The top of a furniture dolly must tell the user its rated load and how to use it.

- Surface: the bare, flat MDF top of a 450 × 260 mm board.
- Neighbours: four 3 mm high rubber pads. Between the left and right pairs there is a free strip 277 mm wide, across the full 260 mm of the board.
- Printed area: at least 130 × 185 mm, to be read from standing height.
- Wear: soft cartons can sag on to it and rub; dry indoor use.
- It must not lift the load off the pads.
- Quantity: 100,000 a year.

The print needs 130 × 185 mm, and the strip between the pads offers 277 × 260 mm. A5, 148 × 210 mm, covers the first and fits the second with 25 mm of board left at each end, so the edges stay away from the board's rim.

I use self-adhesive PVC film, because paper would scuff where a carton rubs on it. At 0.1 mm the film lies far below the tops of the 3 mm pads, so a stiff load never touches it. The outline is a plain rectangle, which a steel-rule die cuts from the printed web.

The model, in OpenSCAD:

```openscad
// Label.

$fn = 96;

label_l = 148;
label_w = 210;
label_t = 0.1;

module label() {
    linear_extrude(height = label_t)
        square([label_l, label_w], center = true);
}

label();
```
